A desk riser stands on two feet, and this is the left one; it carries the lower pivots of two lifting arms and one end of a crossbar. Measured from the front pivot, which is 65 mm above the desk, the rear pivot is 120 mm back and 37 mm lower, and the crossbar's two M6 screws are 384 mm back, 10.5 and 39.5 mm above the desk. Both pivots are M8 bolts that clamp 7.5 mm sleeves inboard, with up to 610 N on each; a spring pulls the front bolt with 160 N, 26 mm inboard. The foot rests on 2 mm rubber pads, 14 x 80 mm, and must bear from at least 120 mm ahead of the front pivot to 360 mm behind it; leaning on the riser can put 120 N under the very front. Fingers need the space above 75 mm height, from 105 to 210 mm behind that pivot. 20,000 a year, in dry offices.

The pivots need height, the desk needs a long flat bearing, and fingers need a gap between them. A channel in 3 mm S235 sheet gives all three from one blank, pierced and bent in a progressive die and powder coated.

The outer web rises to 79 mm at the front pivot, leaving 10 mm of metal above its hole. It then slopes down to 29 mm, and is below 70 mm where the fingers reach in. It rises again to 49 mm for the crossbar screws.

The floor runs on as a flat toe, 135 mm ahead of the front pivot. Its weakest section is the 20 mm left at the bend relief: 120 N x 35 mm over 30 mm³ is 140 MPa, against a yield of 235. The 10 mm inner lip starts 10 mm ahead of the web, to stiffen the toe's root.

Bends have a 3 mm inside radius, with reliefs where they end. The floor's flat between them is 14 mm, as wide as the pads.

CAD program (OpenSCAD, mm):

```openscad
// Left foot. y counts backward from a point 148 mm behind the front pivot, z upward from the desk, x from the web's outer face.

$fn = 96;

M6_HOLE = 6.6;
M8_HOLE = 8.2;
FRONT_PIVOT = [-148, 65];
REAR_PIVOT = [-28, 28];
FOOT_T = 3;
FOOT_W = 26;
LIP_H = 10;
RELIEF = 3.5;
TOE_Y = -283;
LIP_FRONT = -248;
WEB_FRONT = -238;
LIP_BACK = 180;
HEEL_Y = 225;
FOOT_BACK = 245;
WEB_EDGE = [[FOOT_BACK, 3, 5], [FOOT_BACK, 49, 5], [193, 49, 10], [177, 29, 6], [80, 29, 10], [-76, 79, 30],
            [-166, 79, 19], [-186, 43, 20], [-212, 41, 10], [WEB_FRONT, 10]];  // corners as [y, z, radius]
PAD_T = 2;
PORT_PITCH = 29;
BASE_BAR_AT = [236, 25];
eps = 0.1;

function unit(v) = v / norm(v);
function point(corner) = [corner[0], corner[1]];

// The arc of radius r that rounds corner p between its neighbours.
function fillet(before, p, after, r) =
    let (
        a = unit(before - p),
        b = unit(after - p),
        half = acos(a * b) / 2,
        centre = p + unit(a + b) * r / sin(half),
        start = p + a * r / tan(half) - centre,
        from = atan2(start[1], start[0]),
        sweep = (cross(a, b) < 0 ? 1 : -1) * (180 - 2 * half),
        steps = ceil($fn * abs(sweep) / 360)
    )
    [for (i = [0:steps]) centre + r * [cos(from + sweep * i / steps), sin(from + sweep * i / steps)]];

// A profile from its corners, each [u, v] or [u, v, radius].
module outline(corners) {
    n = len(corners);
    polygon([
        for (i = [0:n - 1])
            each len(corners[i]) == 3
                ? fillet(point(corners[(i + n - 1) % n]), point(corners[i]), point(corners[(i + 1) % n]), corners[i][2])
                : [corners[i]]
    ]);
}

// Extrudes a (y, z) profile along x.
module extrude_x(length) {
    rotate([90, 0, 90]) linear_extrude(length) children();
}

// A quarter bend of inside radius t along y, from +x down to -z, turned about y.
// Its ends run on by eps into the walls that they join.
module bend(centre, turn, length, t) {
    step = 360 / $fn;
    translate(centre) rotate([0, turn, 0]) rotate([-90, 0, 0])
        linear_extrude(length)
            polygon(concat(
                [[2 * t, -eps]],
                [for (a = [0:step:90]) 2 * t * [cos(a), sin(a)]],
                [[-eps, 2 * t], [-eps, t]],
                [for (a = [90:-step:0]) t * [cos(a), sin(a)]],
                [[t, -eps]]
            ));
}

// A channel: tall outer web, floor with a flat toe and heel, low inner lip. The lip runs on past the web, to stiffen the toe.
module right_foot() {
    outer = -2 * FOOT_T;
    inner = 2 * FOOT_T - FOOT_W;
    root = PAD_T + 2 * FOOT_T;
    toe = WEB_FRONT - RELIEF;
    lip = LIP_FRONT - RELIEF;
    heel = LIP_BACK + RELIEF;
    ear = HEEL_Y + RELIEF;

    // floor
    translate([0, 0, PAD_T])
        linear_extrude(FOOT_T)
            outline([[outer, HEEL_Y], [outer, toe, 1.5], [0, toe, 3], [0, TOE_Y, 12], [-FOOT_W, TOE_Y, 12],
                     [-FOOT_W, lip, 3], [inner, lip, 1.5], [inner, heel, 1.5], [-FOOT_W, heel, 3],
                     [-FOOT_W, HEEL_Y, 8]]);

    // web
    translate([-FOOT_T, 0, 0])
        extrude_x(FOOT_T)
            difference() {
                outline(concat([[WEB_FRONT, root], [ear, root, 1.5], [ear, 3, 2]], WEB_EDGE));
                for (pivot = [FRONT_PIVOT, REAR_PIVOT])
                    translate(pivot) circle(d = M8_HOLE);
                for (side = [-1, 1])
                    translate(BASE_BAR_AT + [0, side * PORT_PITCH / 2]) circle(d = M6_HOLE);
            }

    // inner lip
    translate([-FOOT_W, 0, 0])
        extrude_x(FOOT_T)
            outline([[LIP_FRONT, root], [LIP_BACK, root], [LIP_BACK, PAD_T + LIP_H, 3],
                     [LIP_FRONT, PAD_T + LIP_H, 3]]);

    bend([outer, WEB_FRONT, root], 0, HEEL_Y - WEB_FRONT, FOOT_T);
    bend([inner, LIP_FRONT, root], 90, LIP_BACK - LIP_FRONT, FOOT_T);
}

mirror([1, 0, 0]) right_foot();
```
